Drive wheel for a rubber track on a farm carrier, one for each side.

What it meets:
- Track: 60 pitch, with windows 20 wide and 34 long down the middle. Its cords lie 6 mm outside its inner face, and the carcass is 13 thick. Guide lugs leave 22 mm between them.
- Hub: a flange 104 in diameter with a 55 mm pilot, and five M10 tapped holes on an 80 mm circle for cap screws with 16 mm heads.

One turn must move the track 600 mm. Peak torque is 280 N m. Sand and mud are in the teeth constantly, and packed mud must not lift the track off. Rental yards will replace it when worn. There is no lubrication. Make 300 a year.

600 mm a turn at 60 pitch means ten teeth. The cords set the working radius, 600 / 2π = 95.5 mm, so the root, where the track's inner face lies, belongs at 89.5; I cut it at 89.4.

Strength is no issue: 280 N m is 2.9 kN, and even at the tip of one tooth it gives only about 30 MPa at the root. Wear decides, so I cut it from 15 mm wear plate of 450 HB. A laser makes the tooth form without any gear cutting. The plate leaves 2.5 mm each side in the windows and 3.5 to the lugs.

Teeth reach a radius of 105, through the carcass. They taper to 12 mm with rounded corners, and are about 20 thick at the cords, so they enter a 34 mm window freely with mud on them. Ten 24 mm holes let soil through the plate, but they end 11 mm inside the root, so they don't clear what packs under the track. That is squeezed off the 15 mm wide rim to both sides, and out through the windows, which are 34 long where the teeth are 25 thick. A run in sticky clay must still show that this is enough.

The bore is 55.4 for the pilot, and the five 11 mm screw holes are drilled.

The part in CadQuery (millimetres):

```python
"""Sprocket."""

import math
import cadquery as cq

TEETH = 10
SPROCKET_T = 15
TOOTH_TIP = 105
WHEEL_R = 89.4  # root radius, where the track's inner face lies
HUB_PCD = 80
HUB_PILOT = 55
CLEAR_M10 = 11


def make_sprocket():
    tooth = (
        cq.Workplane("XY")
        .polyline([(WHEEL_R - 4, -14), (TOOTH_TIP, -6), (TOOTH_TIP, 6), (WHEEL_R - 4, 14)])
        .close()
        .extrude(SPROCKET_T)
        .edges("|Z and >X")
        .fillet(4)
    )
    sprocket = cq.Workplane("XY").circle(WHEEL_R).extrude(SPROCKET_T)
    for k in range(TEETH):
        sprocket = sprocket.union(tooth.rotate((0, 0, 0), (0, 0, 1), 360 * k / TEETH))

    # tooth roots
    sprocket = (
        sprocket.edges("|Z")
        .filter(lambda e: abs(math.hypot(e.Center().x, e.Center().y) - WHEEL_R) < 0.01)
        .fillet(3)
    )

    return (
        sprocket.faces(">Z")
        .workplane(origin=(0, 0, 0))
        .hole(HUB_PILOT + 0.4)
        .polarArray(HUB_PCD / 2, 180, 360, 5)
        .hole(CLEAR_M10)
        .polarArray(132 / 2, 18, 360, TEETH)
        .hole(24)
    )


result = make_sprocket()
```
